- Drives two gear discs in opposed small circles, from a motor rotor at 1,500 rpm. z = 0 is the front face of the joint's mounting flange; the rear is minus.
- The limb's wires pass through the middle. They need an open way of at least 8 mm, plus room for a thin fixed liner.
- Front bearing: 12 × 5 mm, z = 1.5 to −3.5; the shaft may slide in it.
- Rear bearing: 15 × 5 mm, z = −15.17 to −20.17; it locates the shaft.
- Discs: 0.7 mm off centre, opposed, centred at z = −7.79 and −12.17. Each runs on fourteen 4 × 4 mm rollers on a 21.5 mm circle.
- Rotor hub: 15.02 mm bore with flats 14.15 apart, z = −20.17 to −23.5, then an M14 × 0.5 nut, 2 mm thick.
- A cover ends at z = −26; stay inside it.
- Peak: 3 N m, about 2.9 kN per disc.
- 1,000 a year.

Rollers run directly on this shaft, while its ends are thin and must stay tough. 16MnCr5 suits both: the eccentrics are case-hardened and the core stays ductile. The shaft is turned and threaded from bar, the eccentrics and flats are milled, and all four seats are ground after hardening.

The eccentrics are 17.5 mm, the rollers' circle less one roller. Round grooves between them and beside the rear seat let the grinding wheel run out.

A 10 mm bore leaves 1 mm per side round the wires' 8 mm way, for the liner and its clearance. It also leaves a wall of only 1.0 mm at the 11.99 mm front journal, the shaft's thinnest place. That journal slides, so heat cannot load the bearings endways. A shoulder 0.1 mm behind the front bearing stops the shaft after a knock, before the discs take it.

At the rear, two flats 14.1 mm apart drive the hub. The thread ends at z = −25.5, inside the cover.

The model, in FreeCAD:

```python
"""Eccentric shaft."""

import FreeCAD as App
import Part
from FreeCAD import Vector

THICKNESS = 29.5
FACE_Z = 3.5  # the output face
BACK_Z = FACE_Z - THICKNESS
EDGE = 0.2
LEAD_IN = 0.3
FINE_PLAY = 0.01
MAIN_BEARING = (45, 55, 6, 47.8, 52.2, 2.8, 32)  # 6709-2RS, on j6 seats in H6 bores
FRONT_BEARING = (12, 21, 5, 14.7, 18.5, 2.5, 12)  # 6801-2RS
REAR_BEARING = (15, 24, 5, 17.7, 21.4, 2.4, 14)  # 6802-2RS
MAIN_W = MAIN_BEARING[2]
FRONT_ID, FRONT_W = FRONT_BEARING[0], FRONT_BEARING[2]
REAR_ID, REAR_W = REAR_BEARING[0], REAR_BEARING[2]
RING_PIN_L = 8
PIN_FLOAT = 0.2
THROW = 0.7
DISC_T, DISC_FLOAT, WASHER_T = 4, 0.1, 0.38
CAM_D = 17.5
CAGE_ROOM_L = 0.9
MAIN_FRONT_Z = 0.5  # of the outer ring
LAND_FRONT_Z = MAIN_FRONT_Z - MAIN_W - WASHER_T
LAND_REAR_Z = LAND_FRONT_Z - RING_PIN_L - PIN_FLOAT
GEAR_MID_Z = (LAND_FRONT_Z + LAND_REAR_Z) / 2
GEAR_FRONT_Z = GEAR_MID_Z + WASHER_T / 2 + DISC_T + DISC_FLOAT
GEAR_REAR_Z = 2 * GEAR_MID_Z - GEAR_FRONT_Z
REAR_FRONT_Z = GEAR_REAR_Z - CAGE_ROOM_L  # the faces of the rear shaft bearing
REAR_BACK_Z = REAR_FRONT_Z - REAR_W
CAP_SEAT_Z = 1.5
SHAFT_BORE, SHAFT_TIP_Z, SHAFT_MOUTH = 10, 1.3, 0.6
JOURNAL_D, SHAFT_FLOAT = FRONT_ID - FINE_PLAY, 0.1
SHAFT_SHOULDER_Z = CAP_SEAT_Z - FRONT_W - SHAFT_FLOAT
SHAFT_END_Z = BACK_Z + 0.5  # shaft and nut stay inside the cover
SHAFT_SHOULDER_D, CAM_FRONT_Z, CAM_CORE_D, RUN_OUT_W = 14.5, -5.3, 15.4, 1
RUN_OUTS = [(CAM_CORE_D, GEAR_MID_Z), (REAR_ID - 0.8, REAR_FRONT_Z - RUN_OUT_W / 2)]  # round grooves for the grinding wheel: floor, z
NUT_THREAD = 14
RELIEF_D = 13.2
RELIEF_W = 0.9
FLATS, FLAT_UNDER = 14.1, 0.2
NUT_T = 2
HUB_BACK_Z = SHAFT_END_Z + NUT_T
SHAFT_SECTION = [
    (SHAFT_BORE, SHAFT_TIP_Z, SHAFT_MOUTH), (JOURNAL_D, SHAFT_TIP_Z, EDGE), (JOURNAL_D, SHAFT_SHOULDER_Z), (SHAFT_SHOULDER_D, SHAFT_SHOULDER_Z),
    (SHAFT_SHOULDER_D, CAM_FRONT_Z, LEAD_IN), (CAM_CORE_D, CAM_FRONT_Z), (CAM_CORE_D, REAR_FRONT_Z), (REAR_ID, REAR_FRONT_Z),
    (REAR_ID, HUB_BACK_Z + RELIEF_W, LEAD_IN), (RELIEF_D, HUB_BACK_Z + RELIEF_W), (RELIEF_D, HUB_BACK_Z), (NUT_THREAD, HUB_BACK_Z),
    (NUT_THREAD, SHAFT_END_Z, LEAD_IN), (SHAFT_BORE, SHAFT_END_Z, LEAD_IN)]
Z_AXIS = Vector(0, 0, 1)


def circle_of(pcd, angles, z=0):
    """Places on a pitch circle, each turned with its angle."""
    return [App.Placement(Vector(), App.Rotation(Z_AXIS, a)) * App.Placement(Vector(pcd / 2, 0, z), App.Rotation()) for a in angles]


def outline(section):
    """The corners of a half section in the XZ plane, with its chamfers cut."""
    corners, points = [Vector(c[0] / 2, 0, c[1]) for c in section], []
    for k, (corner, given) in enumerate(zip(corners, section)):
        if len(given) == 3:
            points += [corner + (other - corner).normalize() * given[2] for other in (corners[k - 1], corners[(k + 1) % len(corners)])]
        else:
            points.append(corner)
    return points


def half_section(section):
    points = outline(section)
    return Part.Face(Part.makePolygon(points + points[:1]))


def cam(throw, end):
    """An eccentric ring from the middle of the gear to its chamfered end."""
    low, length = min(GEAR_MID_Z, end), abs(end - GEAR_MID_Z)
    disc = Part.makeCylinder(CAM_D / 2, length, Vector(throw, 0, low))
    rim = [e for e in disc.Edges if abs(e.CenterOfMass.z - end) < 1e-6]
    disc = disc.makeChamfer(LEAD_IN, rim)
    return disc.cut(Part.makeCylinder(SHAFT_BORE / 2, length, Vector(0, 0, low)))


def run_out(floor, z):
    """The ring that cuts a groove with a round floor."""
    r = RUN_OUT_W / 2
    inner, outer = floor / 2 + r, floor / 2 + 4
    top, bottom = Vector(inner, 0, z + r), Vector(inner, 0, z - r)
    arc = Part.Arc(bottom, Vector(floor / 2, 0, z), top).toShape()
    sides = Part.makePolygon([top, Vector(outer, 0, z + r), Vector(outer, 0, z - r), bottom])
    return Part.Face(Part.Wire([arc] + sides.Edges)).revolve(Vector(), Z_AXIS, 360)


shaft = half_section(SHAFT_SECTION).revolve(Vector(), Z_AXIS, 360)
for throw, end in ((THROW, CAM_FRONT_Z), (-THROW, REAR_FRONT_Z)):
    shaft = shaft.fuse(cam(throw, end)).removeSplitter()
for floor, z in RUN_OUTS:
    shaft = shaft.cut(run_out(floor, z))
for place in circle_of(FLATS, (90, 270), REAR_BACK_Z + FLAT_UNDER):  # the flats drive the rotor hub
    flat = Part.makeBox(2, REAR_ID, 5, Vector(0, -REAR_ID / 2, -5))
    shaft = shaft.cut(flat.transformed(place.toMatrix()))

result = shaft.removeSplitter()
Part.show(result)
```
